- Joins the end of one battery cell to the next in a ten-cell, 12 V pack worn on the arm.
- Cells: NiMH with nickel-plated steel cans, 10.5 mm across, side by side at 10.6 mm between centres, ends level.
- Current: up to 2.6 A, the rating of the pack's fuse.
- Room: at most 1 mm of height over the cell ends.
- The joint must stand daily knocks, and the cells must not be overheated in making it.
- 800 a year.

Soldering would heat the cells, so the strap is made for spot welding. Stainless 304 suits that: its high resistance puts the heat at the weld, and it needs no plating, so I leave it bare.

The same resistance must not waste the battery. Over 10.6 mm of a strip 4 × 0.3 mm it is about 6 milliohms, so 2.6 A loses 17 mV and makes 0.04 W in each strap. That is acceptable.

The strap is 14.6 mm long and reaches 2 mm past both cell centres, which gives the welding tips a landing. Its corners have a 1 mm radius so that they don't cut a cell's sleeve. The outline is laser-cut from strip, flat, with no forming, and tumbled to take off the burr.

The strap alone would leave one hazard. At a cell's plus end it crosses the rim of the can, which is the minus pole, and only the thin sleeve would lie between them. If knocks wore the sleeve through, that cell would be shorted, and the pack's fuse is not in that circuit. So before welding, each plus end gets a self-adhesive ring of insulating paper, 0.2 mm thick and 10 mm across, that covers the rim and is open over the pole. Ring and strap together take at most 0.5 mm of the 1 mm of room. The ring is bought and goes on the cell, so the model holds only the strap.

The model, in CadQuery:

```python
"""Cell strap."""

import cadquery as cq

CONTACT_SHEET = 0.3
CELL_PITCH = 10.6

# at a cell's plus end it is welded on over an insulating paper ring
result = (
    cq.Workplane("XY")
    .rect(CELL_PITCH + 4, 4)
    .extrude(CONTACT_SHEET)
    .edges("|Z")
    .fillet(1)
)
```
